A robot's vertical shaft slides through two nuts, and a collar near each end limits its stroke. One design should serve both places: two per robot, 48 a year.

- Shaft: Ø20, hardened, with no cross-holes allowed. Each collar must come off for service.
- The nut bodies it meets are Ø35.
- A rubber washer, Ø32 × Ø22 × 5 mm, comes between. It takes a 4 J fall in about 2 mm and needs room to bulge.
- At the top, the striking face must lie 20 mm below the shaft's end. A circlip groove starts 3.5 mm from that end; the fitted clip needs Ø31 of room.
- The lower collar passes close to the robot's base, so nothing may stand out beyond Ø40.

With no holes in the shaft, the collar has to clamp. A 2 mm slit and an M4 screw, 14 mm off the axis, close it on the shaft, and it comes off again without a mark. The sunk screw head stands only 0.5 mm outside the Ø38 body, within the Ø40 limit.

The 4 J fall tests that grip: over 2 mm the force averages 2 kN, and peaks near 4 kN if it rises evenly. I don't trust friction alone with that, so the back has a Ø31 recess, 3.5 mm deep, whose floor bears on the circlip at the top. The lower collar relies on its clamp.

The striking end has a Ø36 pocket, 5 mm deep, which holds the washer flush and leaves 2 mm round it to bulge. When the washer gives, the Ø35 nut enters the pocket without touching steel.

At 20 mm long the collar ends level with the shaft. It is turned from C45, then drilled and slit on the mill.

CAD program (build123d, mm):

```python
"""Stop collar."""

from build123d import *

CLEAR = {3: 3.4, 4: 4.5, 5: 5.5, 6: 6.6, 8: 9.0}
LEAD = 0.5  # lead-in chamfer
SMALL_LEAD = 0.3
AXIS = [(0, 0)]
ON = (Align.CENTER, Align.CENTER, Align.MIN)
QUILL_D = 20
COLLAR_D = 38
COLLAR_H = 20
BUFFER_T = 5
BUFFER_ROOM = 36
COLLAR_SLIT = 2
COLLAR_SCREW_R = 14
COLLAR_SEAT = 5
COLLAR_SINK = 8
COLLAR_RECESS = 31
COLLAR_RECESS_H = 3.5


def drill(spots, d, z0, z1):
    """Plain holes between two heights."""
    with Locations(*[(x, y, min(z0, z1)) for x, y in spots]):
        Cylinder(d / 2, abs(z1 - z0), align=ON, mode=Mode.SUBTRACT)


def half_section(outline):
    """The section of a turned piece from its corners (diameter, z), some with a chamfer as a third figure."""
    with BuildSketch(Plane.XZ) as section:
        with BuildLine():
            Polyline(*[(c[0] / 2, c[1]) for c in outline], close=True)
        make_face()
        for d, z, size in (c for c in outline if len(c) == 3):
            chamfer(section.vertices().sort_by_distance((d / 2, z))[0], size)
    return section.sketch


def slot(length, width, at=(0, 0), turn=0):
    with BuildSketch() as shape:
        with Locations(at):
            SlotOverall(length, width, rotation=turn)
    return shape.sketch


def collar_section():
    """From the end that faces the nut."""
    floor = COLLAR_H - COLLAR_RECESS_H
    return half_section([(QUILL_D, BUFFER_T, LEAD), (BUFFER_ROOM, BUFFER_T), (BUFFER_ROOM, 0), (COLLAR_D, 0, SMALL_LEAD), (COLLAR_D, COLLAR_H, SMALL_LEAD),
                         (COLLAR_RECESS, COLLAR_H, SMALL_LEAD), (COLLAR_RECESS, floor), (QUILL_D, floor)])


COLLAR_SCREW_Z = (BUFFER_T + COLLAR_H - COLLAR_RECESS_H) / 2
COLLAR_SCREW = Pos(COLLAR_SCREW_R, 0, COLLAR_SCREW_Z) * Rot(-90, 0, 0)

with BuildPart() as part:
    revolve(collar_section(), Axis.Z)
    Box(COLLAR_D, COLLAR_SLIT, COLLAR_H, align=(Align.MIN, Align.CENTER, Align.MIN), mode=Mode.SUBTRACT)
    with Locations(COLLAR_SCREW):
        drill(AXIS, 4, -COLLAR_D / 2, 0)
        drill(AXIS, CLEAR[4], 0, COLLAR_SEAT)
    extrude(COLLAR_SCREW * Pos(0, 0, COLLAR_SEAT) * slot(2 * COLLAR_SINK, COLLAR_SINK, (COLLAR_SINK / 2, 0)), amount=COLLAR_D / 2, mode=Mode.SUBTRACT)

result = part.part
```
